We need a stiffener for inside a box beam, to keep the box square where a wheel column pushes up from below. The box is 240 wide between its webs and 180 high between its lower flange and the deck plate; all four walls are 15 or 20 mm steel, and the webs' long fillet welds to the deck plate run along the inside corners. Two stiffeners stand across the beam at each wheel, 220 apart, above the edges of a 219 mm column.

In the worst case one wheel brings 42 kN upward and, when its tyre skids sideways, a tilting moment of 20 kN m across the beam. Each pair shares that. Nothing passes through the box here. Eight a cart, 480 a year.

The part fills the box's section, so its outline starts as 240 x 180, laser cut from S235 plate that welds to the beam without fuss.

The moment matters more than the lift. Half of 20 kN m, taken as a couple over the 240 width, loads each upright edge with 42 kN. A quarter of the wheel load adds 10.5. With 15 mm plate and 150 mm of edge in contact, that is 52,500 / (150 x 15) = 23 MPa in shear. Thinner plate would carry it, but 15 is the thickness of the beam webs and deck, so it comes from the same sheet.

All four corners are clipped by 15 x 45 degrees. Without the clips the plate would ride on the long corner welds and not seat against the webs. The shape is symmetrical, so it can't go in the wrong way round.

CAD program (build123d, mm):

```python
"""Diaphragm."""

from functools import cache
from build123d import *

DECK_Z = 870
PLATE_T = 15  # deck, webs and ribs
UNDER_DECK = DECK_Z - PLATE_T
BEAM_Z = 655
BEAM_INSIDE = 240
HEAVY_T = 20
WEB_Z = BEAM_Z + HEAVY_T
SNIPE = 15


def rib(w, h):
    """A stiffener whose corners are clipped to clear the welds behind it."""
    with BuildPart() as part:
        with BuildSketch() as outline:
            Rectangle(w, h)
            chamfer(outline.vertices(), SNIPE)
        extrude(amount=PLATE_T)
    return part.part


@cache
def make_diaphragm():
    return rib(BEAM_INSIDE, UNDER_DECK - WEB_Z)


result = make_diaphragm()
```
